We need 3,000 front housings a year for a benchtop centrifuge with mains parts inside. Millimetres: x from the centre, y rearward, z from the bench. The control panel rises rearward at 46° to y 0, z 220; v runs up its slope from there.

- Display window 68 × 52 at x/v 18/−33.
- Key caps, round 14.5: x −29, v −15, −34, −60, −79. Oval 20 × 14.5: 0.5/−71, 35.5/−71, and upright at 65.5/−27.
- Display board behind: M3 at −43/−24.5, −43/−69.5, 18/−82, 66/−47.
- Label over keys and screws: 0.4 thick, 274 wide, wavy lower edge down to v −98.5.
- Release plug: 10 mm hole at y 0, z 53.
- Chassis flanges x ±143.5: M4 at y 72, z 27.
- Deck underside z 205: M3 at x ±108, y 30.
- Side panels, outside x ±148, start at y 84.4. The top cover's edge slants from y 84, z 161 to y 15.5, z 225; at its lower end the cover's shoulders stand out to x ±152.
- Wiped with ethanol.

Panel, chin and sides are one moulding, so the front has no seam for liquid to enter. PC-ABS V0 suits a case round mains parts. Walls are 3 mm, which the release plug also grips.

The label lies in a recess 0.4 mm deep, its own thickness, so wiping finds no raised edge. The display board's countersunk screws sit in that recess, and the label covers them. Key openings leave 0.25 mm round each cap.

The mould opens forward. The sides narrow by 3° toward the front, which lets them release, except at the wedges that meet the top cover's shoulders. These overhang the sides by up to 4 mm, and their undersides rise rearward, so they would lock in the mould. The panel openings and the label's recess stand 44° off that direction and need slides, as do the undersides of the wedges, the recesses for the side screws and the holes in the ledges. One slide on each side, drawn sideways, can form both the wedge's underside and the screw's recess.

At the side screws the wall's inner face is 0.9 mm outside the chassis flange. A pad fills that gap, so tightening doesn't bend the wall. Two ledges reach back from the panel to y 38 and carry the deck at z 205, with 4 mm holes for M3 threaded inserts.

The edges stop 0.3 to 0.4 mm short of the side panels and top cover.

CAD program (CadQuery, mm):

```python
"""Front housing."""

from math import cos, radians, sin, tan
import cadquery as cq

SIDES = (-1, 1)
FAR = 400  # beyond every piece
WALL, DRAFT, GAP = 3, 0.6, 0.4
INSIDE_R = WALL / 2
HALF = 148
HEM_Z = 11
FRONT_TAPER, CORNER_R, EDGE_R = 3, 12, 3
SEAM_Y, SEAM_Z, KNEE_Y, KNEE_Z = 84, 161, 15.5, 225
SHOULDER = (152, SEAM_Y, SEAM_Z)
CHEEK = [(20, 221), (45, 147)]  # where the shoulder runs out on the front housing: y, z
STRIP_Z, STRIP_SLOPE, BROW_R = 229.5, 12, 30
SIDE_SCREW_Y, SIDE_SCREW_Z, SIDE_SEAT_X, SIDE_RECESS = (72, 284), 27, 146.2, 11
PLUG_Z, PLUG_D = 53, 10
SLOPE = 46
PANEL = cq.Plane((0, 0, 220), (1, 0, 0), (0, -sin(radians(SLOPE)), cos(radians(SLOPE))))
CHIN = {2: [(0, -116), (50, -114), (90, -107.5), (113, -100), (128, -90), (137, -77), (141.5, -60), (144, -40)],
        -120: [(0, -114), (45, -110.5), (85, -100), (112, -88), (130, -75), (141, -62), (148, -48), (153, -30)]}  # height over the panel: half outline
WAVE = [(-135, -66), (-132.5, -77), (-124, -85), (-109, -91), (-85, -96), (-50, -98.5), (-22, -98), (9, -94.5), (44, -86), (83, -73.5), (104, -68.5), (119, -67.5), (135, -70.5)]
LIP = cq.Plane(PANEL.location * cq.Location((-65, 0, 0), (0, 1, 0), 1.2))  # the face below the overlay sinks toward the right
OVERLAY_HALF, OVERLAY_RIM, FOIL_T = 137, 4.5, 0.2
OVERLAY_T = 2 * FOIL_T  # the face, laminated on an unbroken clear foil
WINDOW_AT, WINDOW = (18, -33), (68, 52)
KEY_D = 14.5
KEY_OVAL = 20
KEY_PLAY = 0.25
ROUND_KEYS = {name: (-29, y) for name, y in (("program", -15), ("quick run", -34), ("up", -60), ("down", -79))}
OVAL_KEYS = {
    "menu": cq.Location((0.5, -71, 0)),
    "open": cq.Location((35.5, -71, 0)),
    "start": cq.Location((65.5, -27, 0), (0, 0, 1), 90),
}
DISPLAY_POSTS = [(-43, -24.5), (-43, -69.5), (18, -82), (66, -47)]
SHEET = 2
FLOOR_Z = 12
FLANGE_X = 143.5
FLANGE_TOP = 38
FLOOR_TOP = FLOOR_Z + SHEET
DECK_Z = 208
UNDER_DECK = DECK_Z - WALL
LEDGES = [(s * 108, 30) for s in SIDES]


def across(points, half=FAR):
    """A side outline (y, z) run across the machine."""
    return cq.Workplane("YZ").polyline(points).close().extrude(half, both=True)


def bore(plane, points, d, depth):
    """Holes that reach depth to both sides of a plane, to be cut from a piece."""
    return cq.Workplane(plane).pushPoints(points).circle(d / 2).extrude(depth, both=True)


def above(plane, offset=0):
    """All the space over a plane."""
    return cq.Workplane(plane).workplane(offset=offset).rect(2 * FAR, 2 * FAR).extrude(FAR)


def side_x(y):
    return HALF - (SEAM_Y - y) * tan(radians(FRONT_TAPER))


def front_block(t, y, height, z=0):
    """The tapered plan of the front housing from y to the rear, t under its skin."""
    plan = [(-side_x(y) + t, y), (side_x(y) - t, y), (side_x(120) - t, 120), (-side_x(120) + t, 120)]
    return cq.Workplane("XY", origin=(0, 0, z)).polyline(plan).close().extrude(height)


def skin(body):
    """The faces of panel and strip."""
    return body.faces().filter(lambda f: f.normalAt().z > 0.6 and f.normalAt().y < 0).vals()


def nose(t, face, edge):
    """Panel and chin, t under their skin, topped by the plane face."""
    sections = []
    for height, half in CHIN.items():
        points = [(x * (1 - t / 140), y * (1 - t / 116)) for x, y in half]
        sections.append(
            cq.Workplane(PANEL)
            .workplane(offset=height)
            .spline([(-x, y) for x, y in points[:0:-1]] + points)
            .lineTo(160, 40)
            .lineTo(-160, 40)
            .close()
            .val()
        )
    top = cq.Plane((0, KNEE_Y, STRIP_Z), (1, 0, 0), (0, -sin(radians(STRIP_SLOPE)), cos(radians(STRIP_SLOPE))))
    body = (
        cq.Workplane(obj=cq.Solid.makeLoft(sections, True))
        .intersect(front_block(t, -120, FAR))
        .cut(above(top, -t))
        .cut(above(face, -t))
    )
    one, other = skin(body)
    brow = [e for e in one.Edges() if any(e.isSame(o) for o in other.Edges())]
    body = body.newObject(brow).fillet(BROW_R - t)

    # round the skin all along its outer rim, but not at the rear
    edges = [e for f in skin(body) for e in f.Edges()]
    rim = [
        e
        for e in edges
        if sum(e.isSame(o) for o in edges) == 1 and (e.Center().y < 0 or abs(e.Center().x) > 100)
    ]
    return body.newObject(rim).fillet(edge)


def front_body(t):
    """The front housing as a solid, t under its skin."""
    edge = INSIDE_R if t else EDGE_R
    relief = (
        cq.Workplane(PANEL)
        .workplane(offset=5)
        .spline([(x, y - OVERLAY_RIM + t) for x, y in [*WAVE[4:], (150, -77)]])
        .lineTo(150, -130)
        .lineTo(WAVE[4][0], -130)
        .close()
        .extrude(-20)
        .cut(nose(t - 0.1, LIP, edge))
    )
    base = front_block(t, t, SEAM_Z).edges("|Z").edges("<Y").fillet(CORNER_R - t)
    return nose(t, PANEL, edge).cut(relief).union(base)


def front_outline():
    """Side outline of the front housing: hem, upright seam and slanted seam."""
    hem = HEM_Z + (SEAM_Y + 120) * tan(radians(DRAFT))
    return [(-120, hem), (SEAM_Y, HEM_Z), (SEAM_Y, SEAM_Z - GAP), (KNEE_Y - GAP, KNEE_Z), (KNEE_Y - GAP, 260), (-120, 260)]


def overlay_outline(grow):
    """The face of the overlay, stretched about y = -50."""
    wire = cq.Workplane().spline(WAVE).lineTo(OVERLAY_HALF, 0).lineTo(-OVERLAY_HALF, 0).close().val()
    face = cq.Face.makeFromWires(wire)
    face = face.fillet2D(4, [v for v in face.Vertices() if v.Y > -1])
    return face.transformGeometry(
        cq.Matrix([[1 + grow / 137, 0, 0, 0], [0, 1 + grow / 50, 0, grow], [0, 0, 1, 0]])
    )


def panel_openings():
    return (
        cq.Sketch()
        .push([WINDOW_AT])
        .rect(*WINDOW)
        .reset()
        .vertices()
        .fillet(0.8)
        .reset()
        .push(list(ROUND_KEYS.values()))
        .circle(KEY_D / 2 + KEY_PLAY)
        .reset()
        .push(list(OVAL_KEYS.values()))
        .ellipse(KEY_OVAL / 2 + KEY_PLAY, KEY_D / 2 + KEY_PLAY)
        .reset()
    )


def screw_seat(y):
    """The recess, open at the hem, and the hole for a side screw on the right."""
    plane = cq.Plane.YZ(origin=(SIDE_SEAT_X, 0, 0))
    return (
        cq.Workplane(plane)
        .center(y, SIDE_SCREW_Z - 15)
        .slot2D(36 + SIDE_RECESS, SIDE_RECESS, 90)
        .extrude(WALL)
        .union(bore(plane, [(y, SIDE_SCREW_Z)], 4.5, WALL))
    )


def cheeks(t):
    """The wedges in which the shoulders run out; with t, the hollows behind them."""
    corners = [cq.Vector(side_x(y), y, z) for y, z in CHEEK] + [cq.Vector(*SHOULDER)]
    along = corners[1] - corners[0]
    slant = cq.Plane(corners[0], along, along.cross(corners[2] - corners[0]))
    cheek = (
        cq.Workplane("YZ", origin=(HALF - 5 - t, 0, 0))
        .polyline([(p.y, p.z) for p in corners])
        .close()
        .extrude(12)
        .cut(above(slant, -1.05 * t))
    )
    if t:
        cheek = cheek.intersect(above(cq.Plane((0, SEAM_Y, SEAM_Z + t / 2), (1, 0, 0), (0, 0.02, 1))))
    cheek = cheek.mirror("YZ", union=True)
    if t:
        cheek = cheek.union(front_block(t - 0.9, 55, 12, SEAM_Z - 9))
    return cheek


# the deck is screwed down on the ledges
sections = [
    cq.Workplane("XZ", origin=(LEDGES[1][0], y, UNDER_DECK - thick))
    .rect(wide, thick + top, centered=(True, False))
    .val()
    for y, wide, top, thick in ((-30, 18, 0.8, 5), (KNEE_Y - WALL, 16.6, 0, 4.2), (38, 16, 0, 3.9))
]
ledge = cq.Workplane(obj=cq.Solid.makeLoft(sections, True)).cut(above(PANEL, -WALL / 2))

# bears on the chassis flange
pad = (
    across([(40, FLOOR_TOP - 1), (SEAM_Y, FLOOR_TOP), (SEAM_Y, FLANGE_TOP), (40, FLANGE_TOP + 1)], half=1)
    .translate((FLANGE_X + 1, 0, 0))
    .intersect(front_block(WALL / 2, 0, SEAM_Z))
)

housing = front_body(0).union(cheeks(0)).cut(front_body(WALL)).cut(cheeks(WALL))
for part in (ledge, pad):
    housing = housing.union(part).union(part.mirror("YZ"))
housing = housing.intersect(across(front_outline()))

seat = screw_seat(SIDE_SCREW_Y[0])
housing = housing.cut(seat).cut(seat.mirror("YZ"))

# overlay recess, window and keys
recess = cq.Solid.extrudeLinear(overlay_outline(0.2), cq.Vector(0, 0, 1 + OVERLAY_T))
housing = housing.cut(cq.Workplane(obj=recess.moved(PANEL.location * cq.Location((0, 0, -OVERLAY_T)))))
housing = housing.cut(cq.Workplane(PANEL).placeSketch(panel_openings()).extrude(-WALL - 1))

# the countersinks are 6.8 wide on the floor of the recess
housing = (
    housing.copyWorkplane(cq.Workplane(PANEL))
    .pushPoints(DISPLAY_POSTS)
    .cskHole(3.4, 6.8 + 2 * OVERLAY_T, 90, WALL + OVERLAY_T)
)

housing = housing.cut(bore("XZ", [(0, PLUG_Z)], PLUG_D, WALL + 1))
housing = housing.cut(bore(cq.Plane.XY(origin=(0, 0, UNDER_DECK)), LEDGES, 4, 6))

result = housing
```
